Three motor drivers in a stacker's electrics bay need a common base that soaks up their heat. It goes on a 6.35 mm steel wall. Positions are (y from the truck's centre, z above the floor), in mm.
- Wall threads, M6: y -370 and -5, each at z 420 and 600.
- Steering driver, 134 x 150 with its ears: centre (-280, 510), M5 on 122 x 126.
- Traction driver, 174 x 180: centre (-100, 510), M5 on 162 x 156.
- Pump driver, 154 x 170, 1.3 kg: centre (80, 510), M5 on 142 x 146.
- Free wall: y -420 to 178, z 350 to 650.
- Heat: take 100 W from the pump driver for 26 s, eight times an hour. The others lose less, but for longer.
- Drivers are changed from the front, with the base left in place.
- 200 a year.

The heat comes in short bursts, so mass and conduction matter more than fins. A flat plate of 6061-T6, 557 x 220 x 9.53 mm, weighs 3.1 kg and stores about 2.8 kJ for each degree. One lift puts in 100 W x 26 s = 2.6 kJ and warms it by about 1 °C. The steel wall behind then carries the heat off between lifts.

The plate is also thick enough to take the M5 threads itself, so a driver comes off from the front without nuts. The plate is laser-cut, drilled and tapped, and left bare for good contact.

Its outline covers all three drivers with a margin of 8 mm or more at the ends and 20 mm or more above and below. The fixing holes at y -5 fall in the 16 mm gap between two drivers. Beyond them 170 mm of plate has no screw into the wall, so contact under the pump driver depends on the plate being flat.

CAD program (FreeCAD, mm):

```python
"""Heat plate, drawn lying flat: x is the brief's y, y is its height above the floor, and the face at z = 0 lies on the wall."""

import FreeCAD as App
import Part
from FreeCAD import Vector

T10 = 9.53
SIDES = (-1, 1)
CLEAR = {3: 3.4, 4: 4.5, 5: 5.5, 6: 6.6, 8: 9, 10: 11, 12: 13.5, 16: 17.5}
HEAT_PLATE = ((-392, 165), (400, 620))
HEAT_SCREWS = [(y, z) for y in (-370, -5) for z in (420, 600)]
UNITS = {
    "Traction driver": ((-100, 510), (150, 180), 5),
    "Pump driver": ((80, 510), (130, 170), 5),
    "Steering driver": ((-280, 510), (110, 150), 5)}
EAR = 12


def about(width):
    return -width / 2, width / 2


def holes(d, points):
    """Through holes along Z."""
    return [Part.makeCylinder(d / 2, T10 + 2, Vector(x, y, -1)) for x, y in points]


def unit_screws():
    """The tapped holes that the units need, as (thread, x, y)."""
    return [(d, at[0] + u, at[1] + v) for name, (at, _, d) in UNITS.items() for u, v in unit_ears(name)]


def unit_ears(name):
    _, (w, h), _ = UNITS[name]
    return [(s * (w + EAR) / 2, v) for s in SIDES for v in about(h - 24)]


def tap_for_units():
    return [hole for d, x, y in unit_screws() for hole in holes(d, [(x, y)])]


(x0, x1), (y0, y1) = HEAT_PLATE
plate = Part.makeBox(x1 - x0, y1 - y0, T10, Vector(x0, y0, 0))
corners = [e for e in plate.Edges if e.BoundBox.ZLength > T10 / 2]
plate = plate.makeFillet(8, corners)
plate = plate.cut(holes(CLEAR[6], HEAT_SCREWS) + tap_for_units())

result = plate
Part.show(result)
```
